A load gripper hangs from a rope and must turn under it without twisting the rope. This part links the rope's eye to the gripper's swivel housing. Heights are from the lower face of the thrust bearing.

- Thrust bearing: 20 mm bore, 35 outside, 10 high. It carries the housing's cap from below, so the part must hold it up.
- Housing: chamber of 38 bore, floor 12 below; cap top 32 above, with a plain bush of 20 bore in it.
- Eye: DIN 580, M12, shank 20 long. It must not unscrew, wherever its thread stops.
- Turning ends at 165 degrees each way: a 5 mm cross pin, 40 up, meets a post on the cap that reaches 52 up.
- Pull: up to 600 N.
- One per machine, 25 a year.

The bearing and bush set the shank at 20 mm, and 600 N on that is only a few MPa. So the layout is about fitting thread, pins and bearing on one axis.

I turn it from stainless bar. A flange of 35 mm, 11.5 thick, carries the bearing and leaves 0.5 over the chamber's floor. The shank is 19.97, to run in the bush, and rises 77 mm, so the eye stands above the cap's post.

The M12 hole is 24 deep and ends at 53. The 5 mm cross hole at 40 therefore goes through solid metal, and its pin cannot foul the eye's thread. The eye is screwed down until its collar seats. An M4 set screw, 10 below the top, then locks it at whatever angle it stops, so no shims are needed.

CAD program (build123d, mm):

```python
"""Swivel spindle."""

import math
from build123d import *

BEAM_TOP = 2290
SWIVEL_H = 60
SWIVEL_CAP_H = 25
SWIVEL_SHANK = 20
THRUST_BEARING = (20, 35, 10)  # 51104
THRUST_SEAT = 3
EYE_Z, EYE_THREAD, EYE_LOCK_DROP = 2420, 24, 10  # the eye is screwed down on its collar, and a set screw locks it wherever it stops
FAR = (0, 1, 0)
CUT = Mode.SUBTRACT


def aimed(point, way):
    """A place whose z points along way."""
    return Plane(origin=point, z_dir=way).location


def outline(*points):
    """A face through corners (u, v) or (u, v, radius)."""
    spots, runs = [Vector(*p[:2]) for p in points], []
    for k, p in enumerate(points):
        back, on = (spots[k - 1] - spots[k]).normalized(), (spots[(k + 1) % len(spots)] - spots[k]).normalized()
        r, half = p[2] if len(p) > 2 else 0, math.radians(back.get_angle(on)) / 2
        runs.append((spots[k] + back * r / math.tan(half), spots[k] + (back + on).normalized() * r * (1 / math.sin(half) - 1), spots[k] + on * r / math.tan(half)) if r else (spots[k],))
    edges = []
    for run, following in zip(runs, runs[1:] + runs[:1]):
        edges += [Edge.make_three_point_arc(*run)] if len(run) > 1 else []
        edges += [Edge.make_line(run[-1], following[0])] if (run[-1] - following[0]).length > 1e-6 else []
    face = Face(Wire(edges))
    return face if face.normal_at().Z > 0 else -face


def section(*points):
    """The half section of a round piece about z, through (diameter, z) or (diameter, z, radius)."""
    return Plane.XZ * outline(*[(p[0] / 2, *p[1:]) for p in points])


def boss(d, start, way, length, mode=Mode.ADD):
    with Locations(aimed(start, way)):
        Cylinder(d / 2, length, align=(Align.CENTER, Align.CENTER, Align.MIN), mode=mode)


def bore(d, start, way, depth):
    boss(d, start, way, depth, CUT)


SWIVEL_TOP = BEAM_TOP + SWIVEL_H + SWIVEL_CAP_H
THRUST_Z = BEAM_TOP + SWIVEL_H + THRUST_SEAT - THRUST_BEARING[2]
STOP_PIN_Z = SWIVEL_TOP + 8  # in the solid, below the eye's thread

d, h = SWIVEL_SHANK - 0.03, EYE_Z - THRUST_Z
with BuildPart() as spindle:
    revolve(section((0, -11.5), (33, -11.5), (35, -10.5), (35, 0), (d, 0), (d, h - 0.5), (d - 1, h), (12, h), (12, h - EYE_THREAD), (0, h - EYE_THREAD)))
    bore(5, (0, -d / 2, STOP_PIN_Z - THRUST_Z), FAR, d)
    bore(4, (0, -d / 2, h - EYE_LOCK_DROP), FAR, d / 2)

result = spindle.part
```
